This is the screwed head of the cylinder that lifts a demolition machine's arm by pulling: it guides and seals a 70 mm rod in a barrel of 140 mm bore and 160 mm outside diameter, threaded M145 × 2 for 20 mm at its mouth, and holds 21 MPa on the rod side. The stroke is 465 mm, the oil port enters the barrel 49 mm in from the mouth, and near full extension, when the arm comes down, a sleeve on the piston, 28 mm long, 83.85 mm across for the 8 mm next to the piston and tapering from there to 82.85 mm at its tip, must be used to slow it, with screw-in check and relief valves, M12 × 1.5, for refilling and for cold oil. Dust and spray reach the rod, seals must be standard and renewable, and 40 are needed a year.

One turned piece of S355 does the guiding, sealing and slowing. The pull on the thread is 11,545 mm² × 21 MPa = 242 kN. Over half the area of 14.5 mm of full thread, that is about 73 MPa in shear.

From outside inward the bore has grooves for wiper, rod seal and a 25 mm guide ring. Outside, an O-ring with a back-up ring seals the barrel. The bore is 0.7 mm wider than the rod, so steel never touches chrome.

The nose reaches 95 mm into the barrel. It stops the piston early and keeps the middles of the two guide rings 93.5 mm apart at full stroke, so the long rod stays steady.

Oil leaves along the rod and through four 10 mm cross holes into a groove at the port. When the piston's sleeve enters the 84 mm bore, the gap round its tip is 0.575 mm; the taper narrows it to 0.075 mm for the last 7 mm of stroke, and the arm slows gradually. The two valves sit in the nose beside it. Four holes in the face take a pin spanner.

The part in FreeCAD (millimetres):

```python
"""Lift gland."""

import math
import FreeCAD as App
import Part
from FreeCAD import Vector

RAM_BORE = 140
RAM_WALL = 10
RAM_ROD = 70
RAM_STOP = 45  # the gland's stop tube
GLAND_IN = 50
GLAND_HEAD = 12
GLAND_THREAD = 20
ROD_PORT = 49
GLAND_STEP = 5
GUIDE_T = 1.55
BACKUP_T = 1.4
ROD_GROOVE = 10
ROD_GROOVE_W = 8
ROD_SEAL_Z = -8
ROD_GUIDE_W = 25
ROD_GUIDE_Z = -37
GUIDE_PROUD = 0.35
WIPER_GROOVE = 8
WIPER_LAND = 5
WIPER_W = 5
WIPER_Z = 5
CUSHION_D = 84
CHECK_VALVE_AT = (57, 0)
RELIEF_VALVE_AT = (-57, 0)
CHECK_THREAD = (12, 1.5)
UP = Vector(0, 0, 1)
DOWN = Vector(0, 0, -1)


def polar(radius, angle):
    return radius * math.cos(math.radians(angle)), radius * math.sin(math.radians(angle))


def circle_of(diameter, count):
    return [polar(diameter / 2, 360 * k / count) for k in range(count)]


def half_section(*corners):
    """A face to revolve about Z, through corners (diameter, z)."""
    points = [Vector(d / 2, 0, z) for d, z in corners]
    return Part.Face(Part.makePolygon(points + points[:1]))


def sink(shape, z, direction, points, diameter, depth):
    """Holes of a depth, into the metal from a face at height z."""
    for x, y in points:
        shape = shape.cut(Part.makeCylinder(diameter / 2, depth, Vector(x, y, z), direction))
    return shape


def groove(more, low, width):
    return [(bore, low + width), (RAM_ROD + more, low + width), (RAM_ROD + more, low), (bore, low)]


outer = RAM_BORE + 2 * RAM_WALL
thread = RAM_BORE + GLAND_STEP
pilot = RAM_BORE - 0.1
bore = RAM_ROD + 2 * GUIDE_PROUD
gallery = RAM_BORE - 14
nose = -GLAND_IN - RAM_STOP
land, seat, seat_top = RAM_ROD + WIPER_LAND, RAM_ROD + WIPER_GROOVE, WIPER_Z + WIPER_W + 0.2
inner_end = [(bore, -41), (CUSHION_D, -41), (CUSHION_D, nose + 1), (CUSHION_D + 2, nose), (CUSHION_D + 15, nose), (CUSHION_D + 15, nose + 2),
             (pilot - 2, nose + 2), (pilot, nose + 4), (pilot, -57), (gallery, -57), (gallery, -41), (pilot, -41)]

profile = half_section(*inner_end, (pilot, -36), (RAM_BORE - 5, -36), (RAM_BORE - 5, BACKUP_T - 32), (pilot, BACKUP_T - 32), (pilot, -GLAND_THREAD),
                       (thread - 3, -GLAND_THREAD), (thread, 1.5 - GLAND_THREAD), (thread, -4), (thread - 3, -4), (thread - 3, 0), (outer, 0), (outer, GLAND_HEAD - 2), (outer - 4, GLAND_HEAD),
                       (land + 1, GLAND_HEAD), (land, GLAND_HEAD - 0.5), (land, seat_top), (seat, seat_top), (seat, WIPER_Z), (bore, WIPER_Z),
                       *groove(ROD_GROOVE, ROD_SEAL_Z, ROD_GROOVE_W), *groove(2 * GUIDE_T, ROD_GUIDE_Z, ROD_GUIDE_W))
part = profile.revolve(Vector(0, 0, 0), Vector(0, 0, 1), 360)
part = sink(part, GLAND_HEAD, DOWN, circle_of(RAM_BORE - 6, 4), 8, 8)

for axis in (Vector(1, 0, 0), Vector(0, 1, 0)):
    part = part.cut(Part.makeCylinder(10 / 2, outer, Vector(0, 0, -ROD_PORT) - axis * (outer / 2), axis))

size, pitch = CHECK_THREAD
for diameter, depth in ((size, 26), (size - pitch, 26 + 3 * pitch), (6, -ROD_PORT - nose - 2)):
    part = sink(part, nose + 2, UP, [CHECK_VALVE_AT, RELIEF_VALVE_AT], diameter, depth)

result = part
Part.show(result)
```
